Two of these join wheels, frame and drive at one end of a rail vehicle, one on each side: 1,000 a year. Positions are (v, z) in mm, from the bulkhead and the rail's top.

- Axle bearing housing: 54 pilot at (87, 62.3), four M5 on a 68 circle; 280 N on average.
- Bulkhead: M6 at v = 17, z = 30, 100, 170. Frame tube: M8 at (45, -24), (95, -24).
- Buffer bracket: M6 at (52, -48), (101, -48). It brings 2.5 kN along v, 40 outside the plate.
- Motor bracket: M5 at (213, 148), (166, 139), (235, 25), (187, 17).
- Guide roller carrier: 64 long, top at z = 3, M4 from below at v = 125 and 175; the roller's nut stands above it at v = 150.
- Electronics plate: M5 at (55, 133), (125, 133).
- Sensors: M12 x 1 at (205, -44), (235, -44); M18 x 1 at (90, 157).
- Hood: inner faces at v = 263.5 and z = 195.5, joined by a slanted one from (263.5, 156) to (185, 195.5); M4 at z = -21 and v = 29.

Nearly everything at this end bolts to one plane, so the part is a flat plate with threads, cut by laser from 8 mm aluminium 6061-T6. The bearing seat is then bored, and the other holes are drilled and tapped in a jig. Black anodising finishes it.

The thickness comes from the threads. M4 screws enter the plate's edges for the hood and the roller carrier, with 2 mm of metal either side. The M6 and M8 threads for bracket and tube are 8 mm long.

All holes in the face go right through. One plate therefore fits left and right, though the motor and the M12 sensors sit on one side only.

The outline follows the hood's inner faces, with a slope at the upper corner. Below, a notch 66 mm wide seats the carrier at z = 3, and a narrower one, 26 mm wide, rises 17 mm further for the roller's nut. Between the motor bracket's screws is a window of 100 x 72 mm.

The model, in CadQuery:

```python
"""Front side plate."""

import math
import cadquery as cq

DEPTH = 265
TOP = 197
BELLY = -58
HOOD_T = 1.5
UNDER_HOOD = TOP - HOOD_T
CREASE = 157
SLOPE = 80  # length of the slanted face along the aisle
HOOD_SCREW_Z, HOOD_SCREW_V = -21, 29
HAND_SLOT_V = 90
HAND_SLOT_Z = 157
SIDE_T = 8
TRAY_SCREWS = [(17, 30), (17, 100), (17, 170)]  # v, z
TUBE_BOLTS = (45, 95)
TUBE_BOLT_Z = -24
WHEEL_D = 125
AXLE_V, AXLE_Z = 87, WHEEL_D / 2 - 0.2  # the vehicle's weight flattens the tyres
HOUSING_PILOT = 54
HOUSING_PCD = 68
ROLLER_V = 150
CARRIER_Z = -5
CARRIER_L = 64
CARRIER_SCREWS = 25
BRACKET_SLOTS = [(a, b) for a in (-62, 62) for b in (-24, 24)]
BELT_PITCH, BELT_TEETH, PULLEY_TEETH = 5, 90, 44  # HTD 5M
MOTOR_RISE = 20
BUFFER_Z = -48
STRIKER_V = 24
STRIKER_T = 10
STRIKER_HOLES = (38, 87)
SHELF_SCREWS = [(55, 133), (125, 133)]
RAIL_SENSORS = (205, 235)
RAIL_SENSOR_Z = -44
PITCH = {4: 0.7}
SIDES = (1, -1)

# Distance between the pulleys of an endless belt
CENTRES = BELT_PITCH * (BELT_TEETH - PULLEY_TEETH) / 2
MOTOR_Z = AXLE_Z + MOTOR_RISE
MOTOR_V = AXLE_V + math.sqrt(CENTRES**2 - MOTOR_RISE**2)
BELT_V, BELT_Z = (MOTOR_V - AXLE_V) / CENTRES, MOTOR_RISE / CENTRES
MOTOR_SCREWS = [
    (MOTOR_V - BELT_Z * a + BELT_V * b, MOTOR_Z + BELT_V * a + BELT_Z * b) for a, b in BRACKET_SLOTS
]  # the bracket lies across the belt
STRIKER_SCREWS = [STRIKER_V - STRIKER_T + a for a in STRIKER_HOLES]


def drill(d, places):
    """Threads stand at their major diameter."""
    return cq.Workplane("YZ").pushPoints(places).circle(d / 2).extrude(SIDE_T)


def tapped(at, along, d, depth):
    """A blind one is drilled three pitches past its thread."""
    core = (d - PITCH[d]) / 2
    drilled = depth + 3 * PITCH[d]
    return (
        cq.Workplane(cq.Plane(origin=at, xDir=along, normal=(1, 0, 0)))
        .polyline([(0, 0), (0, d / 2), (depth, d / 2), (depth, core), (drilled, core), (drilled + 0.6 * core, 0)])
        .close()
        .revolve(360, (0, 0, 0), (1, 0, 0))
    )


face, seat, half = DEPTH - HOOD_T, CARRIER_Z + SIDE_T, CARRIER_L / 2 + 1
notch = [(-half, BELLY), (-half, seat), (-13, seat), (-13, seat + 17), (13, seat + 17), (13, seat), (half, seat), (half, BELLY)]  # for the guide roller and its nut
slope_top = DEPTH - SLOPE - 5

plate = (
    cq.Workplane("YZ")
    .polyline(
        [
            (0, BELLY),
            *[(ROLLER_V + v, z) for v, z in notch],
            (face, BELLY),
            (face, CREASE - 5),
            (slope_top, UNDER_HOOD),
            (0, UNDER_HOOD),
        ]
    )
    .close()
    .extrude(SIDE_T)
)
for v, z, radius in [
    (ROLLER_V - 13, seat + 17, 5),
    (ROLLER_V + 13, seat + 17, 5),
    (face, BELLY, 3),
    (face, CREASE - 5, 5),
    (slope_top, UNDER_HOOD, 5),
]:
    plate = plate.edges("|X").edges(cq.selectors.NearestToPointSelector((SIDE_T / 2, v, z))).fillet(radius)

motor_window = (
    cq.Workplane("YZ")
    .center(MOTOR_V - 7, MOTOR_Z - 4)
    .rect(100, 72)
    .extrude(SIDE_T)
    .edges("|X")
    .fillet(14)
)
housing_screws = (
    cq.Workplane("YZ")
    .center(AXLE_V, AXLE_Z)
    .polarArray(HOUSING_PCD / 2, 45, 360, 4)
    .circle(5 / 2)
    .extrude(SIDE_T)
)

plate = (
    plate.cut(motor_window)
    .cut(drill(6, TRAY_SCREWS + [(v, BUFFER_Z) for v in STRIKER_SCREWS]))
    .cut(drill(8, [(v, TUBE_BOLT_Z) for v in TUBE_BOLTS]))
    .cut(drill(12, [(v, RAIL_SENSOR_Z) for v in RAIL_SENSORS]))
    .cut(drill(18, [(HAND_SLOT_V, HAND_SLOT_Z)]))
    .cut(housing_screws)
    .cut(drill(5, SHELF_SCREWS + MOTOR_SCREWS))
    .cut(tapped((SIDE_T / 2, face, HOOD_SCREW_Z), (0, -1, 0), 4, 10))
    .cut(tapped((SIDE_T / 2, HOOD_SCREW_V, UNDER_HOOD), (0, 0, -1), 4, 10))
)
for s in SIDES:
    plate = plate.cut(tapped((SIDE_T / 2, ROLLER_V + s * CARRIER_SCREWS, seat), (0, 0, 1), 4, 10))

result = plate.cut(drill(HOUSING_PILOT, [(AXLE_V, AXLE_Z)]))
```
